Inside the electrical compartment of a portable magnetic drill, a 230 V circuit board of 72 x 92 x 1.6 mm stands upright and needs a holder that insulates it from the aluminium frame and from the earthed metal plate that covers the holder outside. The holder enters from the side through a window 82 x 102 mm between its corner lugs, and seats round it in a recess of 94 x 132 mm with a 1.8 mm radius at the floor, where M3 threads lie at (±38, ±57) mm from the middle; a rib in the frame stands 45 mm in from this seat, and wires must pass before it. The board has its holes at (±31.5, ±41.5) mm for 2.9 x 9.5 tapping screws, drips may run down inside, and the yearly need is 2,000.

The tray has to keep mains voltage off metal on all sides but one, so it is a box, moulded in PA6 of the flame-retardant V0 grade. Posts, walls and flange then come in one piece.

Its floor is also its flange: 90 x 128 mm and 2 mm thick, lying on the frame's seat under the cover plate and held by the same four screws. The box on it measures 80 x 100 mm, which passes the window with about 1 mm on each side.

Four posts hold the board 8 mm off the floor, clear of its soldered side. Their 2.3 mm holes are blind and leave 1.4 mm of nylon under them, so no screw can reach the earthed plate.

The walls are 30 mm high and rise 20 mm past the board. As the board stands upright, the upper wall is a roof against drips, and 15 mm remain for wires before the rib. Draft thins the walls from 2 to 1.5 mm.

CAD program (build123d, mm):

```python
"""Board tray. It lies under the cover plate, insulates the circuit board and keeps drips off it.

Its outer face, against the cover plate, is z = 0; the frame's seat is at z = 2, z points into the frame and y up.
"""

import math
from build123d import *

Z = Vector(0, 0, 1)
CUT = Mode.SUBTRACT
STANDING = (Align.CENTER, Align.CENTER, Align.MIN)
SIDES = (1, -1)
CLEAR = {3: 3.4, 4: 4.5, 5: 5.5, 6: 6.6, 8: 9}  # ISO 273 medium
PILOT_HOLE = 2.3  # for a 2.9 tapping screw in plastic
DRAFT = 1
DEEP_DRAFT = 0.5  # on both faces of the tray's walls
MOULD_FILLET = 0.8
PANEL_W = 90
PANEL_H = 128
PANEL_R = 10
PANEL_SCREWS = [(a * (PANEL_W / 2 - 7), b * (PANEL_H / 2 - 7)) for a in SIDES for b in SIDES]
BOARD_W, BOARD_H, BOARD_POST_H = 72, 92, 8
BOARD_POSTS = [(a * (BOARD_W / 2 - 4.5), b * (BOARD_H / 2 - 4.5)) for a in SIDES for b in SIDES]
TRAY_W, TRAY_H, TRAY_DEPTH, TRAY_WALL = 80, 100, 30, 2


def post(d, at, length, way=Z, mode=Mode.ADD):
    """A cylinder that starts at a point."""
    with Locations(Plane(Vector(at), z_dir=way)):
        Cylinder(d / 2, length, align=STANDING, mode=mode)


def bore(d, at, depth, way=Z):
    post(d, at, depth, way, CUT)


def boss(d, at, length, way=Z, draft=DRAFT, mode=Mode.ADD):
    """A drafted cylinder, d across where it starts."""
    with Locations(Plane(Vector(at), z_dir=way)):
        Cone(d / 2, d / 2 - length * math.tan(math.radians(draft)), length, align=STANDING, mode=mode)


def oblong(plane, at, w, h, r):
    with BuildSketch(plane) as sketch:
        with Locations(at):
            if 2 * r < min(w, h):
                RectangleRounded(w, h, r)
            else:
                SlotOverall(max(w, h), min(w, h), rotation=0 if w > h else 90)
    return sketch.sketch


def panel_blank(thickness):
    with BuildPart() as plate:
        with BuildSketch():
            RectangleRounded(PANEL_W, PANEL_H, PANEL_R)
            with Locations(*PANEL_SCREWS):
                Circle(CLEAR[3] / 2, mode=CUT)
        extrude(amount=thickness)
    return plate.part


floor = Plane.XY.offset(TRAY_WALL)
with BuildPart() as tray:
    add(panel_blank(TRAY_WALL))
    extrude(oblong(floor, (0, 0), TRAY_W, TRAY_H, 5), TRAY_DEPTH, taper=DEEP_DRAFT)
    extrude(oblong(floor, (0, 0), TRAY_W - 2 * TRAY_WALL, TRAY_H - 2 * TRAY_WALL, 3), TRAY_DEPTH, taper=-DEEP_DRAFT, mode=CUT)
    fillet([e for e in tray.edges().filter_by_position(Axis.Z, TRAY_WALL, TRAY_WALL) if abs(e.center().X) < TRAY_W / 2 + 1 and abs(e.center().Y) < TRAY_H / 2 + 1], MOULD_FILLET)
    for x, y in BOARD_POSTS:
        boss(6, (x, y, TRAY_WALL), BOARD_POST_H)
        fillet(tray.edges(Select.LAST).sort_by(Axis.Z)[0], MOULD_FILLET)
        bore(PILOT_HOLE, (x, y, TRAY_WALL + BOARD_POST_H), BOARD_POST_H + 0.6, -Z)

result = tray.part
```
